On the main shaft of a floor robot's gearbox, one part takes in the motor's power and passes some of it on to two brush trains. The shaft carries the rest down to the wheels.

Heights are from the shoulder on which the part seats:
- Shaft: 2 mm above the shoulder, knurled.
- Input: a 12-tooth PA6 pinion, module 0.5, profile shift +0.3, 21 mm away, with teeth from -0.3 to 3.5 mm. Ratio 6 to 1.
- Output: two 40-tooth PA6 gears of module 0.8, 22 mm away on either side, from 3.6 to 6.6 mm.
- Below: a 7 mm neck that turns separately, with its top at -0.2 mm. A loose spring, 2.35 mm high and 13 mm from the axis, sits on a peg that ends at 0.3 mm, 2.4 mm above the spring's foot, and needs keeping on.
- Above: a bearing pad at 6.8 mm.
- Torque: 15 mN·m steady, 56 at its peak. Speed: 350 rpm.
- 200,000 a year. Pressure angle 20°.

The ratio and distances give the teeth: 72 of module 0.5 with a shift of -0.3 for the input, and 15 of module 0.8 for the output. Both go into one moulding, so the brush torque never passes through a press fit.

If one brush jams, the small gear takes at most 56 / 6 = 9.3 N on a tooth. Over 3 mm of face that is about 9.3 / (3 × 0.8 × 0.29) = 13 MPa, easy for acetal, which also runs well against the PA6 gears.

The large gear lies from 0.5 to 3 mm. Its web, whose underside is cored to 1.1 mm, passes 0.8 mm above the spring's peg and keeps the spring on: the spring's top lies at 0.3 - 2.4 + 2.35 = 0.25 mm, so it can rise only 1.1 - 0.25 = 0.85 mm, and it would have to rise 2.4 mm to come off. A small hub reaches down to the shoulder, and the bore of 1.95 mm grips over 6.4 mm, above a lead-in of 0.2 mm.

Rings cored from both faces hold the web to 1.3 mm, so the teeth shrink evenly. The gate lands on a small pad 4.7 mm from the axis, outside the neck, where its vestige can't rub.

CAD program (FreeCAD, mm):

```python
"""Centre gear. z = 0 is the underside of the large gear, 0.5 mm above the shaft's shoulder."""

import math
import FreeCAD as App
import Part
from FreeCAD import Vector

THIN = 1.3
PRESS_BORE = 1.95
NECK_TOP = 27.9
FINE, COARSE, SHIFT, PRESSURE_ANGLE = 0.5, 0.8, 0.3, 20  # modules; profile shift of the fine pinions
Z_CENTRE = 72
Z_TAKEOFF = 15
LEVEL_B = 28.6
LEVEL_C = 31.7
FINE_W = 2.5
COARSE_W = 3
GEAR_TOP, HUB_D = LEVEL_C + COARSE_W, 5
GATE_PAD_R = 4.7
Z_AXIS = Vector(0, 0, 1)


def cos(a):
    return math.cos(math.radians(a))


def lean(height, angle):
    return height * math.tan(math.radians(angle))


CENTRE_GEAR_LOW = NECK_TOP + 0.2


def figure(points):
    """A closed outline through the points."""
    return Part.Face(Part.makePolygon(points + points[:1]))


def drafted_link(a, b, width, z0, z1, angle):
    """An oval along x from centre a to centre b, widest at z0, which narrows down to z1."""
    height = z0 - z1
    wide, narrow = width / 2, width / 2 - lean(height, angle)
    ends = []
    for x, turn in ((a, 90), (b, -90)):
        centre = Vector(x, 0, z1)
        end = Part.makeCone(narrow, wide, height, centre, Z_AXIS, 180)
        end.rotate(centre, Z_AXIS, turn)
        ends.append(end)
    section = figure([Vector(a, -narrow, z1), Vector(a, narrow, z1), Vector(a, wide, z0), Vector(a, -wide, z0)])
    return section.extrude(Vector(b - a, 0, 0)).multiFuse(ends).removeSplitter()


def bore(d, z0, z1, lead=0.3):
    """A hole from the mouth z0 up to z1, with a lead-in."""
    return turned([(0, z0), (d / 2 + lead, z0), (d / 2, z0 + lead), (d / 2, z1), (0, z1)])


def turned(points):
    return figure([Vector(r, 0, z) for r, z in points]).revolve(Vector(0, 0, 0), Z_AXIS, 360)


def gear_outline(module, teeth, shift=0):
    """Involute teeth, thinned by a tenth of the module for backlash; one tooth points along x."""
    pitch = module * teeth / 2
    base = pitch * cos(PRESSURE_ANGLE)
    root = pitch - module * (1.25 - shift)
    tip = pitch + module * (1 + shift - (0.15 if shift > 0 else 0))

    def involute(a):
        return math.tan(a) - a

    pressure = math.radians(PRESSURE_ANGLE)
    half = module * (math.pi / 2 + 2 * shift * math.tan(pressure) - 0.1) / (2 * pitch) + involute(pressure)
    start = base if base > root + 0.1 else root
    middle = (start + tip) / 2

    def flank(r, side, axis):
        angle = math.radians(axis) + side * (half - involute(math.acos(min(base / r, 1))))
        return Vector(r * math.cos(angle), r * math.sin(angle), 0)

    edges = []
    for k in range(teeth):
        a, b = 360 * k / teeth, 360 * (k + 1) / teeth
        edges.append(Part.Arc(flank(start, -1, a), flank(middle, -1, a), flank(tip, -1, a)).toShape())
        edges.append(Part.LineSegment(flank(tip, -1, a), flank(tip, 1, a)).toShape())
        edges.append(Part.Arc(flank(tip, 1, a), flank(middle, 1, a), flank(start, 1, a)).toShape())
        gap = [flank(start, 1, a)]
        if root < start:
            gap += [flank(root, 1, a), flank(root, -1, b)]
        gap.append(flank(start, -1, b))
        edges += [Part.LineSegment(p, q).toShape() for p, q in zip(gap, gap[1:])]
    return Part.Face(Part.Wire(edges))


def teeth(module, count, z0, z1, shift=0):
    outline = gear_outline(module, count, shift)
    outline.translate(Vector(0, 0, z0))
    return outline.extrude(Vector(0, 0, z1 - z0))


def web(module, count, z0, z1, hub):
    """The cores of a wheel from both sides, between its hub and its rim."""
    rim, deep = module * (count / 2 - 1.25) - 1.3, (z1 - z0 - THIN) / 2
    return [
        turned([(hub / 2, face), (hub / 2 + 0.1, floor), (rim - 0.1, floor), (rim, face)])
        for face, floor in ((z0, z0 + deep), (z1, z1 - deep))
    ]


low, top = CENTRE_GEAR_LOW - LEVEL_B, GEAR_TOP - LEVEL_B

gear = teeth(FINE, Z_CENTRE, 0, FINE_W, -SHIFT)
for core in web(FINE, Z_CENTRE, 0, FINE_W, 14.4):
    gear = gear.cut(core)
gear = gear.fuse(teeth(COARSE, Z_TAKEOFF, FINE_W, top)).removeSplitter()
gear = gear.cut(turned([(HUB_D / 2 + 0.1, top), (HUB_D / 2 + 0.15, FINE_W), (3.7, FINE_W), (3.75, top)]))

hub_r = HUB_D / 2 + 0.2
gear = gear.fuse(Part.makeCone(hub_r - lean(-low, 1), hub_r, -low, Vector(0, 0, low))).removeSplitter()
gear = gear.cut(turned([(hub_r, 0), (HUB_D / 2 + 0.3, 1.2), (5.9, 1.2), (6, 0)]))

# takes the gate, clear of the neck below
gear = gear.fuse(drafted_link(GATE_PAD_R, GATE_PAD_R + 0.9, 1.6, FINE_W - THIN, low, 2)).removeSplitter()
gear = gear.cut(bore(PRESS_BORE, low, top, lead=0.2))

result = gear.removeSplitter()
Part.show(result)
```
